When a robot's waist or shoulder overruns at full speed, this part must absorb the blow and be thrown away, so that the casting behind it survives.

- It is held in a boss of cast aluminium, 56 mm across, in a blind seat up to 66 mm deep.
- A steel block strikes it between 28 and 38 mm above the boss's face. Nothing may stand more than 42 mm above that face.
- A polyurethane buffer sleeve, 27.5 mm bore and 10 mm long, sits where the block strikes and takes the first 40 J.
- The worst blow brings 470 J in all.
- Full motor torque with the arm's weight presses with 16 kN. The part must survive that.
- It must come out of its blind seat with hand tools.
- Two per robot, 600 a year.

Energy goes safely into steel that bends without breaking, so the pin has a neck made to fold. It is turned from quenched and tempered 42CrMo4 and left tough.

The neck is 20 mm thick, with a 4 mm hole along its axis. At a flow stress of 850 MPa it folds at (20³ - 4³) / 6 x 850 = 1,124 N m, and 22 degrees of bend take 432 J. With the buffer that just covers the blow. Under 16 kN the moment where the neck's fillet ends is 584 N m, about 740 MPa. This steel yields at about 750, so that margin must be tested.

The shank is 30 mm thick and 60 mm long, pressed in with 0.04 mm, to spread the load in the aluminium. Fillets of 2.5 mm at both ends of the neck keep cracks from starting. The 28 mm head stretches the buffer on and stands proud of the neck, so the blow keeps its lever as the neck bends. An M8 thread in the head takes a slide hammer, but that isn't enough. At a friction of 0.1 the pressed shank takes about 22 kN to draw, and an M8 screw of grade 8.8 yields at 23 kN. The shank also traps air in its blind seat as it goes in. So the 4 mm hole runs from the thread to the shank's end. This lets the air out, and a hand grease gun on the M8 thread, at 40 MPa, then pushes the pin out with 28 kN. The hole costs the neck less than 1% of its strength.

CAD program (build123d, mm):

```python
"""Stop pin. z = 0 is the shank's end, on the floor of the 66 mm seat; the boss's face lies at z = 66."""

import math
from collections import namedtuple
from typing import NamedTuple
from build123d import *

LEAD_IN = 0.5
TIGHT = 0.02
DRILL_POINT, JIG_DRILL_POINT = 140, 118
Metric = namedtuple("Metric", "pitch core clear head sink key")
METRIC = {3: Metric(0.5, 2.5, 3.4, 5.5, 6.5, 2.5), 4: Metric(0.7, 3.3, 4.5, 7, 8, 3), 5: Metric(0.8, 4.2, 5.5, 8.5, 10, 4),
          6: Metric(1, 5, 6.6, 10, 11, 5), 8: Metric(1.25, 6.8, 9, 13, 15, 6), 10: Metric(1.5, 8.5, 11, 16, 18, 8), 12: Metric(1.75, 10.2, 13.5, 18, 20, 10)}
CENTRE = [(0, 0)]


def corners(length, width):
    return [(i * length / 2, j * width / 2) for i, j in ((1, 1), (-1, 1), (-1, -1), (1, -1))]


class Holes(NamedTuple):
    """Like holes in one face, whose z points out of the metal."""
    face: Location
    d: float
    depth: float
    kind: str = "seat"  # seat (finished to size, with lead-in), relief, drill, sink, ream, jig ream, tap, tap through
    spots: list = CENTRE


STOP_SHANK, STOP_NECK, STOP_HEAD, STOP_ROOT, STOP_PULLER = (30, 60), (20, 34), (28, 10), 2.5, (8, 10)
STOP_HEAD_AT = STOP_SHANK[1] + STOP_NECK[1]
STOP_VENT = 4  # along the whole axis: it lets air out of the blind seat, and grease in to push the pin out


def half_section(outside, inside=(), edge=LEAD_IN, grooves=()):
    """Half section of a round piece from steps (diameter, from z, to z), its outer corners chamfered. Grooves: (diameter, diameter, from z, to z)."""
    steps = [(0, *step, Mode.ADD) for step in outside] + [(0, *step, Mode.SUBTRACT) for step in inside]
    with BuildSketch() as section:
        for small, large, low, high, mode in steps:
            with Locations((small / 2, low)):
                Rectangle((large - small) / 2, high - low, align=Align.MIN, mode=mode)
        whole = section.face()
        outer = [v for v in section.vertices() if v.X > 0 and sum(whole.is_inside((v.X + x, v.Y + y)) for x, y in corners(0.02, 0.02)) == 1]
        if edge:
            chamfer(outer, edge)
        for small, large, low, high in grooves:
            with Locations((small / 2, low)):
                Rectangle((large - small) / 2, high - low, align=Align.MIN, mode=Mode.SUBTRACT)
    return Plane.XZ * section.sketch


def ream_drill(d):
    """The stock drill that goes before a reamer."""
    return round(d) - (0.2 if d < 13 else 0.5)


def hole_profile(holes):
    """Radius and depth along one hole."""
    r, depth, cone = holes.d / 2, holes.depth, math.tan(math.radians(90 - DRILL_POINT / 2))
    if holes.kind == "tap":
        core, drilled = METRIC[holes.d].core / 2, depth + 2 * METRIC[holes.d].pitch
        return [(r, 0), (r, depth), (core, depth), (core, drilled), (0, drilled + core * cone)]
    if holes.kind == "jig ream":
        core = ream_drill(holes.d) / 2
        return [(r, 0), (r, depth), (core, depth), (0, depth + core / math.tan(math.radians(JIG_DRILL_POINT / 2)))]
    mouth = [(r + LEAD_IN, 0), (r, LEAD_IN)] if holes.kind in ("seat", "ream") else [(r, 0)]
    if holes.kind == "ream":
        core = ream_drill(holes.d) / 2
        return [*mouth, (r, depth), (core, depth), (core, depth + 1), (0, depth + 1 + core * cone)]
    return [*mouth, (r, depth), (0, depth)]


def cutters(*groups):
    """The room that the given holes take, to be subtracted."""
    rooms = []
    for holes in groups:
        with BuildPart() as one:
            with BuildSketch(Plane.XZ):
                Polygon(*[(r, -depth) for r, depth in reversed(hole_profile(holes))], (0, 0), align=None)
            revolve(axis=Axis.Z)
        rooms += [holes.face * Pos(*spot) * one.solid() for spot in holes.spots]
    return rooms


def stop_pin_blank():
    with BuildPart() as pin:
        revolve(half_section([(STOP_SHANK[0] + TIGHT, 0, STOP_SHANK[1]), (STOP_NECK[0], 0, STOP_HEAD_AT), (STOP_HEAD[0], STOP_HEAD_AT, STOP_HEAD_AT + STOP_HEAD[1])]), Axis.Z)
        fillet(pin.edges().filter_by(GeomType.CIRCLE).group_by(SortBy.RADIUS)[0], STOP_ROOT)
    return pin.part


with BuildPart() as pin:
    add(stop_pin_blank())
    top = Pos(0, 0, STOP_HEAD_AT + STOP_HEAD[1])
    add(cutters(Holes(top, *STOP_PULLER, "tap"), Holes(top, STOP_VENT, STOP_HEAD_AT + STOP_HEAD[1], "drill")), mode=Mode.SUBTRACT)

result = pin.part
```
